- Roof and back of the hood over a laser cutter's moving carriage.
- Datum: x from the carriage's middle, y from the beam's middle, z from the gantry's rail seats.
- Welded side walls: inner faces at x ±98, y -220 to 262, up to z 718, with a 100 mm radius at the upper rear.
- The head's cover, in front, ends at z 700.
- A cable chain ends above the roof at y 59.5, and its cables come down within x ±50. An angle holds its end, welded on the roof at x ±47, y 79.5 to 109.5.
- Vertical motor: 60 square, centred on y -182, top at z 714. It leaves upwards. Its upper 24 mm are round, 51 across; lifted 20 mm, it can shift back.
- Second motor: 80 square, 145 long with its shaft, top at z 599. It leaves to the rear, tipped over.
- Cables enter from behind within x ±75, between z 562 and 605. A rubber strip on the sheet's edge guards them, and takes 2.5 mm of the opening on each side.
- Removable lids close the motor openings.
- 300 a year.

Back, roof and a short front lip are one strip of 2 mm DC01, 196 mm wide, so the hood needs seams only along its sides. The rear bend follows the walls' 100 mm radius. The lip ends at z 701, 1 mm above the head's cover.

The openings are cut in the flat. One of 100 x 42 mm takes the chain's cables. One of 100 x 108 mm, from y -211, lets out the vertical motor. The motor's front is at y -212, so it is shifted 2 mm back on its way, which leaves 1 mm of room.

The back is open, 160 mm wide, from its lower edge to z 610. The second motor comes out there. A lid closes it up to z 562, and the 48 mm above stay open for cables, which need not be unplugged to take the lid off. Eight 4.2 mm holes take M3 clinch nuts, which hold better than threads cut in 2 mm sheet.

CAD program (CadQuery, mm):

```python
"""Hood top."""

import cadquery as cq

SHEET = 2
PLATE = 12
Z_GUIDE_HEIGHT = 28
CARRIAGE_HALF_W = 98
CARRIAGE_FRONT = -175
SLIDE_BACK = CARRIAGE_FRONT - Z_GUIDE_HEIGHT
HEAD_OFFSET = 75.5
SLIDE_FRONT = SLIDE_BACK - PLATE
HOOD_FRONT = -220
HOOD_REAR = 262
HOOD_LOW = 377
HOOD_TOP = 718
HOOD_R = 100
HATCH_TOP = 562
HOOD_WAY_TOP = 610
ROOF_LID = (-72, 72, -215, -95)
COVER_TOP = 700
ARCH_R = 175
BEND_R = 2 * SHEET
CLINCH_D = 4.2

# Folded sheet, drawn from the rear edge over the roof to the front lip and back inside
part = (
    cq.Workplane("YZ")
    .moveTo(HOOD_REAR, HOOD_LOW)
    .lineTo(HOOD_REAR, HOOD_TOP - HOOD_R)
    .tangentArcPoint((HOOD_REAR - HOOD_R, HOOD_TOP), relative=False)
    .lineTo(HOOD_FRONT + BEND_R, HOOD_TOP)
    .tangentArcPoint((HOOD_FRONT, HOOD_TOP - BEND_R), relative=False)
    .lineTo(HOOD_FRONT, COVER_TOP + 1)
    .lineTo(HOOD_FRONT + SHEET, COVER_TOP + 1)
    .lineTo(HOOD_FRONT + SHEET, HOOD_TOP - BEND_R)
    .tangentArcPoint((HOOD_FRONT + BEND_R, HOOD_TOP - SHEET), relative=False)
    .lineTo(HOOD_REAR - HOOD_R, HOOD_TOP - SHEET)
    .tangentArcPoint((HOOD_REAR - SHEET, HOOD_TOP - HOOD_R), relative=False)
    .lineTo(HOOD_REAR - SHEET, HOOD_LOW)
    .close()
    .extrude(CARRIAGE_HALF_W, both=True)
)

# Opening for the Z chain
y = SLIDE_FRONT - HEAD_OFFSET + 2 * ARCH_R
chain_way = (
    cq.Workplane("XY", origin=(0, y - 1, HOOD_TOP - SHEET))
    .rect(100, 42)
    .extrude(SHEET)
    .edges("|Z")
    .fillet(2)
)

# Cable way, open to the hatch; the X motor comes out here
hatch = (
    cq.Workplane("XZ", origin=(0, HOOD_REAR, 0))
    .center(0, HOOD_WAY_TOP / 2)
    .rect(160, HOOD_WAY_TOP)
    .extrude(SHEET)
    .edges("|Y")
    .edges(">Z")
    .fillet(10)
)

# and the Z motor here
roof_y0, roof_y1 = ROOF_LID[2] + 4, ROOF_LID[3] - 8
roof_hatch = (
    cq.Workplane("XY", origin=(0, (roof_y0 + roof_y1) / 2, HOOD_TOP - SHEET))
    .rect(100, roof_y1 - roof_y0)
    .extrude(SHEET)
    .edges("|Z")
    .fillet(5)
)

# Holes for clinch nuts
roof_nuts = (
    cq.Workplane("XY", origin=(0, 0, HOOD_TOP - SHEET))
    .pushPoints([(s * (ROOF_LID[1] - 10), v) for s in (1, -1) for v in (ROOF_LID[2] + 12, ROOF_LID[3] - 12)])
    .circle(CLINCH_D / 2)
    .extrude(SHEET)
)
hatch_nuts = (
    cq.Workplane("XZ", origin=(0, HOOD_REAR, 0))
    .pushPoints([(s * 89, z) for s in (1, -1) for z in (HOOD_LOW + 12, HATCH_TOP - 12)])
    .circle(CLINCH_D / 2)
    .extrude(SHEET)
)

result = part.cut(chain_way).cut(hatch).cut(roof_hatch).cut(roof_nuts).cut(hatch_nuts)
```
